This link keeps a palletizing robot's wrist level by tying it to a plate at the elbow, with 830 mm between pivots. Depths count from the arm's middle plane. At the front it turns on a pin that stands on the wrist's face at 75 mm, on two taper roller bearings 47 mm outside and 15 mm wide, with a 52 mm seal and a cap on four M4 screws, on a 58 mm circle. At the rear it carries a pin whose bearings lie in the elbow plate, centred at 139 mm; the plate begins at 112 mm. This pin's foot is 44 mm across and sits 12 mm deep in the link, held by an M8 screw. It pushes and pulls with up to 3 kN. With the forearm at its highest, the line between the pivots passes 89 mm from the wrist joint's axis, where a 90 mm round cap stands out to 84 mm. 200 a year.

The pull alone would need only a thin rod. What sizes the link is that its two ends lie in different planes: the rear pin is loaded 45 mm outside the web's middle, so 3 kN bends it sideways with 135 N m. A web 42 mm deep and 20 mm thick, with rounded edges, has about 2,600 mm³ that way, or 52 MPa.

Ductile iron in sand gives web and eyes in one piece, with no welds at the loaded ends. The web lies between 84 and 104 mm depth and passes the wrist's cap with 89 - 21 - 45 = 23 mm to spare.

The front eye is 48 mm deep and 74 mm across and holds both bearings, with a rib between them, and the seal. The rear eye is 36 mm deep, with a flat-floored seat that the pin's foot stands in.

The part in build123d (millimetres):

```python
"""Upper link."""

import math
from collections import namedtuple
from functools import cache
from build123d import *

def polar(radius, angle, about=(0, 0)):
    return (about[0] + radius * math.cos(math.radians(angle)), about[1] + radius * math.sin(math.radians(angle)))


def circle_of(across, count, start=0, about=(0, 0)):
    return [polar(across / 2, start + 360 * k / count, about) for k in range(count)]


FOREARM = 830
DRAFT, BLEND = 1.2, 2.5
LEAD_IN = 0.8
SEAT_TIGHT = 0.04
PITCH = {3: 0.5, 4: 0.7, 5: 0.8, 6: 1, 8: 1.25, 10: 1.5, 12: 1.75, 16: 2}
TAP_DRILL = {3: 2.5, 4: 3.3, 5: 4.2, 6: 5, 8: 6.8, 10: 8.5, 12: 10.2, 16: 14}
DRILL_POINT = 140
Pivot = namedtuple("Pivot", "bearing bore od wide cup shoulder abut rib seal eye cap cap_t circle screw screw_l count bolt bolt_l washer washer_t spigot")
SLIM = Pivot("32005", 25, 47, 15, 11.5, shoulder=30, abut=40, rib=6, seal=(30, 52, 7), eye=37, cap=70, cap_t=7, circle=58, screw=4, screw_l=12, count=4, bolt=8, bolt_l=90, washer=32, washer_t=6, spigot=12)
GAP = 3  # between the faces of two links
CAP_SPIGOT = 3
LIP = 9  # the room for the seal in a one-sided eye
STUD_THREAD = 27  # under a hollow pin's spigot
LINK_FOOT = 44


def eye_width(p):
    return CAP_SPIGOT + 2 * p.wide + p.rib + LIP


APEX_FACE = 75
UPPER_FACE = 109
SLIM_STEP = GAP + eye_width(SLIM)
UPPER_WEB, UPPER_Z = [(0, 0, 35), (100, -141, -120), (FOREARM - 100, -141, -120), (FOREARM, 0, 35), (FOREARM - 100, 141, -120), (100, 141, -120)], (84, 94, 104)
WEB_EDGE, EYE_BACK = 5, 36


def outline(*corners):
    """A face through corners (x, y) or (x, y, radius)."""
    face = Face(Wire.make_polygon([c[:2] for c in corners]))
    for x, y, radius in (c for c in corners if len(c) > 2):
        face = face.fillet_2d(radius, [face.vertices().sort_by_distance((x, y, 0))[0]])
    return face if face.normal_at().Z > 0 else -face


def belt(circles):
    """A face whose edge runs anticlockwise round circles (x, y, radius) and along their tangents."""
    pairs = list(zip(circles, circles[1:] + circles[:1]))
    ways = [math.degrees(math.atan2(b[1] - a[1], b[0] - a[0]) + math.asin((a[2] - b[2]) / math.dist(a[:2], b[:2]))) - 90 for a, b in pairs]
    edges = []
    for k, (a, b) in enumerate(pairs):
        sweep = (ways[k] - ways[k - 1]) % 360 - 360 * (a[2] < 0)
        edges.append(Edge.make_three_point_arc(*(polar(a[2], ways[k - 1] + sweep * f, a) for f in (0, 0.5, 1))))
        edges.append(Edge.make_line(polar(a[2], ways[k], a), polar(b[2], ways[k], b)))
    return Face(Wire(edges))


def turned(*corners):
    """The solid that corners (r, z) or (r, z, radius) sweep about z."""
    return Solid.revolve(Plane.XZ * outline(*corners), 360, Axis.Z)


def rod(d, low, high, at=(0, 0)):
    return Solid.make_cylinder(d / 2, high - low, Plane((*at, low)))


def drafted(face, high, edge=0):
    """A face drawn up from z = 0 with draft, its top edges rounded."""
    with BuildPart() as half:
        extrude(face, high, taper=DRAFT)
        if edge:
            fillet(half.edges().group_by(Axis.Z)[-1], edge)
    return half.part


def web(face, heights, edge=WEB_EDGE):
    """A cast plate (low, parting, high) with draft to both sides."""
    low, mid, high = heights
    return Pos(0, 0, mid) * (drafted(face, high - mid, edge) + drafted(face, mid - low, edge).mirror(Plane.XY))


def boss(at, radius, low, mid, high, edge=0):
    """A round cast boss with draft to both sides of its parting."""
    slope, rounded = math.tan(math.radians(DRAFT)), (edge,) if edge else ()
    return Pos(*at) * turned((0, low), (radius - slope * (mid - low), low, *rounded), (radius, mid), (radius - slope * (high - mid), high, *rounded), (0, high))


def spun(corners):
    return turned((0, corners[0][1]), *corners, (0, corners[-1][1]))


def blind(d, depth, floor):
    """Corners of a flat-floored bore that opens at the height depth + floor."""
    return [(d / 2, floor), (d / 2, floor + depth - LEAD_IN), (d / 2 + LEAD_IN, floor + depth)]


def drill_depth(m, depth):
    return depth + math.ceil(2 * PITCH[m])


def drilled(d, depth, tip=DRILL_POINT):
    return turned((0, 0), (d / 2, 0), (d / 2, -depth), (0, -depth - d / 2 / math.tan(math.radians(tip / 2))))


@cache
def tapped(m, depth):
    """A blind tapped hole down from z = 0."""
    return drilled(TAP_DRILL[m], drill_depth(m, depth)) + rod(m, -depth, 0)


def pattern(tool, points=((0, 0),), z=0, on=Location()):
    return [on * Pos(x, y, z) * tool for x, y in points]


def cut(tool, points=((0, 0),), z=0, on=Location()):
    """Takes a tool out of the part in hand at each point of a plane."""
    add(pattern(tool, points, z, on), mode=Mode.SUBTRACT)


def blend(casting, shapes, radius=BLEND, only=lambda edge: True):
    """Adds bosses, pads or walls to the casting in hand, with a fillet where they meet it."""
    add(shapes)
    fillet(casting.edges(Select.NEW).filter_by(only), radius)


FLIP = Rot(180, 0, 0)


def cap_holes(p):
    return circle_of(p.circle, p.count, 180 / p.count)


def cap_thread(p):
    return p.screw_l - 1


@cache
def eye_seat(p):
    """Down from the cap's face: a cup on each side of the rib, and the seal on a shoulder at the back."""
    (_, seal, seal_t), cup, back = p.seal, p.od - SEAT_TIGHT, Pos(0, 0, -eye_width(p)) * FLIP
    with BuildPart() as seat:
        add(rod(p.abut, -eye_width(p), 0))
        add(spun(blind(cup, CAP_SPIGOT + p.wide, -CAP_SPIGOT - p.wide)))
        add([back * spun(blind(seal, seal_t, -seal_t)), back * spun(blind(cup, LIP + p.wide - seal_t, -LIP - p.wide))])
        with Locations(*cap_holes(p)):
            add(tapped(p.screw, cap_thread(p)))
    return seat.part


def spigot_seat(p):
    """Diameter and floor. A slim pivot's pin, as here, stands on its foot; a thicker one would stand on its collar."""
    return (LINK_FOOT, -p.spigot) if p is SLIM else (p.bore, -p.spigot - 1)


def pin_seat(p, through=0):
    """The bore for a hollow pin's spigot and the thread for its screw, down from the face."""
    d, floor = spigot_seat(p)
    return spun(blind(d, -floor, floor)) + (rod(p.bolt, -through, floor) if through else Pos(0, 0, floor) * tapped(p.bolt, STUD_THREAD))


def link_casting(circles, heights, eyes, stock):
    """A web with its eyes (centre, radius, low, high), which are faced on both sides."""
    with BuildPart() as link:
        add(web(belt(circles), heights))
        for at, radius, low, high in eyes:
            blend(link, boss(at, radius, low - stock, heights[1], high + stock))
    return link.part


UPPER_EYES = [((0, 0), SLIM.eye, UPPER_FACE - EYE_BACK, UPPER_FACE), ((FOREARM, 0), SLIM.eye, APEX_FACE + GAP, APEX_FACE + SLIM_STEP)]

with BuildPart() as link:
    add(link_casting(UPPER_WEB, UPPER_Z, UPPER_EYES, 0))
    cut(pin_seat(SLIM, EYE_BACK), z=UPPER_FACE)
    cut(eye_seat(SLIM), [(FOREARM, 0)], APEX_FACE + SLIM_STEP)

result = link.part
```
